It closes a 234 x 112 mm opening at the back of a robot's base against workshop dust, on a gasket, and carries the connectors and electronics; 1,500 a year. From its centre, seen from inside (x right, y up, mm), the base has M6 threads at (±56, ±61) and (±124, ±36). A power socket needs 63 mm at (-4, 13) and four M4 on a 55.6 square round it, a signal socket 25 mm at (38, -38), an air inlet 12 mm at (46, 4). Press-in pillars, 4.2 mm, stand at (-77 ±31, ±44) and (85 ±23, ±44); a battery takes M4 at (-34, -36) and (14, -36), a button guard M4 at (97 ±14, ±51). Seven buttons need 10 mm holes: six in two staggered columns at x 93 and 107, y -30 to 30 in steps of 12 starting at x 107, one at (93, -42). It also needs an earth point.

Nearly everything here is a hole in the right place, so a flat laser-cut plate does the job in one set-up, followed by tapping. I use 4 mm S235, zinc-plated so that it conducts to the earth screw.

The thickness comes from the threads. Four millimetres give M4 between five and six turns and M6 four turns, so the power socket, battery, guard and earth lead need no loose nuts behind the plate. The earth thread, M6, goes at (40, 40), in free space beside the power socket.

The outline is 262 × 134 mm with 6 mm corners, which covers the opening and leaves a rim for the gasket and eight 6.6 mm screw holes. The narrowest bridge between two holes, 3.5 mm, is between a guard thread and a board pillar; neither carries much.

CAD program (build123d, mm):

```python
"""Connector plate."""

import math
from collections import namedtuple
from build123d import *

WAYS = {"+X": Vector(1, 0, 0), "-X": Vector(-1, 0, 0), "+Y": Vector(0, 1, 0), "-Y": Vector(0, -1, 0), "+Z": Vector(0, 0, 1), "-Z": Vector(0, 0, -1)}
Flat = namedtuple("Flat", "way at width height over", defaults=(12,))  # over: how much may stand above it
Seat = namedtuple("Seat", "way at d depth cored edge", defaults=(0, 0))  # cored: the hole that is there before; edge: lead-in of a fit
Recess = namedtuple("Recess", "way at d depth hub")
Holes = namedtuple("Holes", "way points d depth kind sunk fine", defaults=("plain", None, 0))  # kind: plain, tap, tap through, ream, ream to point; sunk: (d, depth), depth 0 for a countersink; fine: pitch
PITCH = {3: 0.5, 4: 0.7, 5: 0.8, 6: 1, 8: 1.25, 10: 1.5, 12: 1.75, 16: 2}
CORE = {3: 2.5, 4: 3.3, 5: 4.2, 6: 5, 8: 6.8, 10: 8.5, 12: 10.2, 16: 14}
CLEAR = {3: 3.4, 4: 4.5, 5: 5.5, 6: 6.6, 8: 9, 10: 11, 12: 13.5, 16: 17.5}
EARTH_SCREW = 6


def facing(way, at=(0, 0, 0)):
    """The place at a point whose z looks along way."""
    return Plane(origin=Vector(at), x_dir=(0, 1, 0) if "X" in way else (1, 0, 0), z_dir=WAYS[way]).location


def circle(way, at, d, count, start=None):
    """A bolt circle; it starts half a pitch from the face's x axis unless start is given."""
    first = 180 / count if start is None else start
    return tuple(tuple((facing(way, at) * Rot(0, 0, first + 360 * k / count) * Pos(d / 2, 0)).position) for k in range(count))


def both(*points):
    """Points with their mirror images across y = 0."""
    return tuple((x, side * y, *rest) for x, y, *rest in points for side in (-1, 1))


BOX_BACK = -362
BOX_Z = (48, 186)
BOX_MID = sum(BOX_Z) / 2
PANEL_HOLES = Holes("-X", both(*((BOX_BACK, y, BOX_MID + side * z) for y, z in ((56, 61), (124, 36)) for side in (-1, 1))), 6, 12, "tap")
PANEL_T, PANEL_SIZE = 4, (262, 134)
POWER_SOCKET, SIGNAL_SOCKET, AIR_INLET = ((-4, 13), 63), ((38, -38), 25), ((46, 4), 12)  # place, hole
SOCKET_SPAN = 55.6
STANDOFF_D = 4.2
MEASURING_BOARD, BRAKE_BOARD = ((-77, 0), (72, 98)), ((85, 0), (56, 98))  # place, size
BUTTONS, ENABLE_BUTTON = tuple((-8 if k % 2 else -22, 12 * k - 30) for k in range(6)), (-8, -42)  # on the brake board
BUTTON_HOLES = tuple((BRAKE_BOARD[0][0] - x, y) for x, y in (*BUTTONS, ENABLE_BUTTON))
BUTTON_HOLE = 10
BUTTON_GUARD = ((97, 0), (42, 116))
BATTERY_AT, BATTERY_EARS = (-10, -36), 48


def board_holes(board):
    return both(*((side * (board[1][0] / 2 - 5), board[1][1] / 2 - 5) for side in (-1, 1)))


STANDOFFS = tuple((b[0][0] + x, b[0][1] + y) for b in (MEASURING_BOARD, BRAKE_BOARD) for x, y in board_holes(b))
BATTERY_HOLES = Holes("+Z", tuple((BATTERY_AT[0] + side * BATTERY_EARS / 2, BATTERY_AT[1], PANEL_T) for side in (-1, 1)), 4, PANEL_T, "tap through")
EARTH_HOLE = Holes("+Z", ((40, 40, PANEL_T),), EARTH_SCREW, PANEL_T, "tap through")
SOCKET_TAPS = Holes("-Z", circle("-Z", (*POWER_SOCKET[0], 0), SOCKET_SPAN * math.sqrt(2), 4), 4, PANEL_T, "tap through")
GUARD_TAPS = Holes("-Z", tuple((BUTTON_GUARD[0][0] + x, y, 0) for x, y in both((-14, 51), (14, 51))), 4, PANEL_T, "tap through")
UP = (Align.CENTER, Align.CENTER, Align.MIN)


def outline(points, radius=0, plane=Plane.XY):
    """A face through the points, with all corners rounded, or those whose point names a radius."""
    with BuildSketch(plane) as sketch:
        with BuildLine():
            Polyline(*(p[:2] for k, p in enumerate(points) if math.dist(p[:2], points[k - 1][:2]) > 1e-6), close=True)
        make_face()
        for x, y, r in (p for p in points if len(p) == 3):
            fillet(sketch.vertices().sort_by_distance((x, y, 0))[0], r)
        if radius:
            fillet(sketch.vertices(), radius)
    return sketch.sketch


def turned(*profile):
    """The solid that a profile of (radius, z) sweeps about z."""
    with BuildPart() as part:
        revolve(outline(profile, plane=Plane.XZ), Axis.Z)
    return part.part


def ring(d, bore, z0, z1):
    return turned((bore / 2, z0), (d / 2, z0), (d / 2, z1), (bore / 2, z1))


def cutters(feature):
    """The solids that a machined feature takes away."""
    if isinstance(feature, Flat):
        return [facing(feature.way, feature.at) * Pos(-feature.width / 2, -feature.height / 2) * Solid.make_box(feature.width, feature.height, feature.over)]
    r, depth = feature.d / 2, feature.depth
    if isinstance(feature, Recess):
        return [facing(feature.way, feature.at) * ring(feature.d, feature.hub, -depth, 0)]
    if isinstance(feature, Seat):
        return [facing(feature.way, feature.at) * turned((0, 0), (r + feature.edge, 0), (r, -feature.edge), (r, -depth), (0, -depth))]
    mouth = [(feature.sunk[0] / 2, 0), (feature.sunk[0] / 2, -feature.sunk[1]), (r, -feature.sunk[1] or r - feature.sunk[0] / 2)] if feature.sunk else [(r, 0)]
    floor = [(0, -depth - r * math.tan(math.radians(31)) * (feature.kind == "ream to point"))]
    if feature.kind == "tap":
        core, deep = CORE[feature.d] / 2, depth + 2 * PITCH[feature.d]
        floor = [(core, -depth), (core, -deep), (0, -deep - core * math.tan(math.radians(20)))]
    tool = turned((0, 0), *mouth, (r, -depth), *floor)
    return [facing(feature.way, p) * tool for p in feature.points]


def cut(*features):
    """Machines the features into the part that is being built."""
    for feature in features:
        add(cutters(feature), mode=Mode.SUBTRACT)


def plate(face, thickness, holes=(), features=()):
    """A flat piece on z = 0; holes are (places, diameter)."""
    with BuildPart() as part:
        extrude(face, thickness, (0, 0, 1))
        for places, d in holes:
            with Locations(*places):
                Cylinder(d / 2, thickness, align=UP, mode=Mode.SUBTRACT)
        cut(*features)
    return part.part


def oblong(w, h, radius=0, at=(0, 0)):
    return outline([(at[0] + a * w / 2, at[1] + b * h / 2) for a, b in ((-1, -1), (1, -1), (1, 1), (-1, 1))], radius)


PANEL_SCREWS = tuple((y, z - BOX_MID) for _, y, z in PANEL_HOLES.points)

holes = [(PANEL_SCREWS, CLEAR[6]), (STANDOFFS, STANDOFF_D), (BUTTON_HOLES, BUTTON_HOLE), *(([at], d) for at, d in (POWER_SOCKET, SIGNAL_SOCKET, AIR_INLET))]

result = plate(oblong(*PANEL_SIZE, 6), PANEL_T, holes, [BATTERY_HOLES, EARTH_HOLE, GUARD_TAPS, SOCKET_TAPS])
```
